- Sits between a joint's output hub and the cup of its strain wave gear. It passes the torque on and holds the bearing's inner ring on the hub.
- Torque: 157 N m peak, by friction alone. Thin diamond-coated shims, 20 x 40, lie on both faces.
- Eight M4 on a 30 circle pass through, at 22.5° and every 45° from there. Together they clamp with 42 kN.
- Two 3 mm pins on the same circle, at 0° and 180°, clock the cup. Their distance scatters by ±0.05.
- Hub spigot through the middle: 19.96.
- Bearing: inner ring from 50 to 63.8 across, outer ring from 64.8. The outer ring stands still.
- The cup's boss is 40 across. Its face lies 3.0 behind the bearing's, including one shim of 0.15. Outside the boss the cup's thin floor flexes.
- Runs in grease. 60 a year.

Friction carries everything here, so the faces must stand the clamping and give the diamonds a firm bite. About 800 mm² remain between the holes, and 42 000 / 800 = 52 MPa. 42CrMo4 as sold, at about 30 HRC, takes that without further heat treatment. The disc is turned and drilled.

The gap of 3.0 less one shim makes it 2.85 thick at the boss. Its outside is 58, so it overlaps the bearing's inner ring by 4 mm all round and stays 3.4 away from the ring that stands still.

On the cup's side only the middle 40 mm stands proud, by 0.3. Outside it the disc is 2.55 thick, and its rim keeps off the flexing floor.

The pin holes are 3.1, so the pins clock the cup without fighting the spigot, which does the centring. The screws have 4.5 holes.

The part in FreeCAD (millimetres):

```python
"""Large clamp disc."""

import math
import FreeCAD as App
import Part
from FreeCAD import Vector

SHIM = 0.15  # diamond-coated friction shims lie between all faces that pass on a flexspline's torque
CLEAR = {2: 2.4, 2.5: 2.9, 3: 3.4, 4: 4.5, 5: 5.5, 6: 6.6}
DOWEL = 3
GEAR_PIN_HOLE = DOWEL + 0.1
DISC_T, DISC_LAND = 3, 0.3  # clamp disc with its shim
LINK_BOLTS = 8
HALF_STEP = 180 / LINK_BOLTS

# J1 and J2, strain wave size 25
bearing_b = 13
boss_d, boss_bore, boss_pcd, boss_m = 40, 20, 30, 4
hub_d = 60

# z = 0 is the output bearing's front face, and the motor lies below it
z_boss = -bearing_b - DISC_T
across, top, low = hub_d - 2, -bearing_b, z_boss + SHIM
chamfer = 0.3

# Half section as (radius, z)
profile = [
    (boss_bore / 2, low),
    (boss_d / 2, low),
    (boss_d / 2, low + DISC_LAND),
    (across / 2 - chamfer, low + DISC_LAND),
    (across / 2, low + DISC_LAND + chamfer),
    (across / 2, top - chamfer),
    (across / 2 - chamfer, top),
    (boss_bore / 2 + chamfer, top),
    (boss_bore / 2, top - chamfer),
]
hole = CLEAR[boss_m]
pin_hole = GEAR_PIN_HOLE

points = [Vector(r, 0, z) for r, z in profile]
section = Part.Face(Part.makePolygon(points + points[:1]))
disc = section.revolve(Vector(0, 0, 0), Vector(0, 0, 1), 360)


def polar_holes(diameter, count, start=0):
    """Through holes on the boss's pitch circle."""
    holes = []
    for k in range(count):
        angle = math.radians(start + k * 360 / count)
        base = Vector(boss_pcd / 2 * math.cos(angle), boss_pcd / 2 * math.sin(angle), low - 1)
        holes.append(Part.makeCylinder(diameter / 2, top - low + 2, base))
    return holes


result = disc.cut(polar_holes(hole, LINK_BOLTS, HALF_STEP) + polar_holes(pin_hole, 2))
Part.show(result)
```
